On the shaft end of a 3 kW motor, this gear drives a wheel of 65 teeth at a ratio of 3.1. The wheel has normal module 1.5, a 20° pressure angle, a 20° left-hand helix and no shift, and its axis is 68.64 mm away. The shaft's seat is 16.02 mm in diameter and 26 mm long between a thin disc and a circlip; the wheel's teeth span 2.5 to 22.5 mm from the circlip. A key 5 mm wide stands 2 mm above the seat. The gear turns at 1,420 rpm either way in splashed oil and sees 40 N m at starts. We build 3,000 motors a year, with one each.

The tooth count is 65 / 3.1 = 21, right-handed, and the bore confirms it. The keyway's corners lie 10.6 mm from the axis and the tooth roots at 14.9 mm, so 4.3 mm of steel remain between them. With 17 teeth of the same module only 1.1 mm would be left.

The teeth run the whole 26 mm of the seat. The disc and the circlip therefore locate the pinion without spacers, and it overlaps the wheel by at least 2.5 mm at each end, which allows for end play in assembly.

The bore is 16 H6 for a light press fit, and the key carries the torque. Bar of 20MnCr5 is turned, broached and hobbed, then case-hardened, because these teeth meet more often than any others in the train. The bore is ground next and the flanks last, true to the bore, to ISO 1328 grade 6 and with 0.012 mm of crowning.

The part in FreeCAD (millimetres):

```python
"""Motor pinion."""

import FreeCAD as App
import Part
from FreeCAD import Vector
from math import acos, atan, cos, degrees, pi, radians, sin, tan

MOTOR_PINION = dict(teeth=21, module=1.5, helix=20, shift=0, width=26)
PRESSURE_ANGLE, BACKLASH = 20, 0.07  # off each tooth: 0.14 on the pitch circles of a pair


def pitch_radius(gear):
    return gear["teeth"] * gear["module"] / cos(radians(gear["helix"])) / 2


def tip_radius(gear):
    return pitch_radius(gear) + gear["module"] * (1 + gear["shift"])


def twist(gear, length):
    """Degrees that a tooth winds over this length."""
    return degrees(length * tan(radians(gear["helix"])) / pitch_radius(gear))


def polar(r, angle):
    return Vector(r * cos(radians(angle)), r * sin(radians(angle)), 0)


KEYS = {16: (5, 5, 20, 3, 2.3), 22: (6, 6, 25, 3.5, 2.8), 28: (8, 7, 18, 4, 3.3), 30: (8, 7, 32, 4, 3.3), 50: (14, 9, None, 5.5, 3.8),
        75: (20, 12, 50, 7.5, 4.9)}  # DIN 6885: width, height, length, depth in the shaft, depth in the hub
STUB = 16


def keyed_bore(d, start, end, edge=1):
    """A hub's chamfered bore with its keyway toward +x."""
    r = d / 2
    width, depth = KEYS[d][0], KEYS[d][4]
    hole = Part.makeCylinder(r, end - start, Vector(0, 0, start))
    lower = Part.makeCone(r + edge, r, edge, Vector(0, 0, start))
    upper = Part.makeCone(r, r + edge, edge, Vector(0, 0, end - edge))
    keyway = Part.makeBox(r + depth, width, end - start, Vector(0, -width / 2, start))
    return hole.multiFuse([lower, upper, keyway])


def spline(points):
    curve = Part.BSplineCurve()
    curve.interpolate(points)
    return curve.toShape()


def helical_teeth(gear):
    """Involute teeth from z = 0 up; a tooth starts on +x."""
    teeth, module, shift = gear["teeth"], gear["module"], gear["shift"]
    pitch, tip = pitch_radius(gear), tip_radius(gear)
    angle = atan(tan(radians(PRESSURE_ANGLE)) / cos(radians(gear["helix"])))
    base, root = pitch * cos(angle), tip - 2.25 * module

    def half_tooth(r):
        roll = acos(min(base / r, 1))
        return degrees((pi / 2 + 2 * shift * tan(radians(PRESSURE_ANGLE))) / teeth - BACKLASH / 2 / pitch + tan(angle) - angle - tan(roll) + roll)

    radii = [root + (tip - root) * k / 6 for k in range(7)]
    flank = [polar(r, half_tooth(r)) for r in radii]
    other = [polar(r, 360 / teeth - half_tooth(r)) for r in radii]
    one = [Part.Arc(polar(tip, -half_tooth(tip)), Vector(tip, 0, 0), flank[-1]).toShape(), spline(flank[::-1]),
           Part.Arc(flank[0], polar(root, 180 / teeth), other[0]).toShape(), spline(other)]
    outline = Part.Wire([edge.rotated(Vector(0, 0, 0), Vector(0, 0, 1), 360 * k / teeth) for k in range(teeth) for edge in one])

    # the outline runs up the axis and turns with a helix
    width = gear["width"]
    axis = Part.Wire([Part.makeLine(Vector(0, 0, 0), Vector(0, 0, width))])
    helix = Part.makeHelix(360 / twist(gear, width) * width, width, 1)
    sweep = Part.BRepOffsetAPI.MakePipeShell(axis)
    sweep.setAuxiliarySpine(helix, True, 0)
    sweep.add(outline)
    sweep.build()
    sweep.makeSolid()
    return sweep.shape()


bore = STUB
start = 0
end = MOTOR_PINION["width"]

result = helical_teeth(MOTOR_PINION).cut(keyed_bore(bore, start, end))
Part.show(result)
```
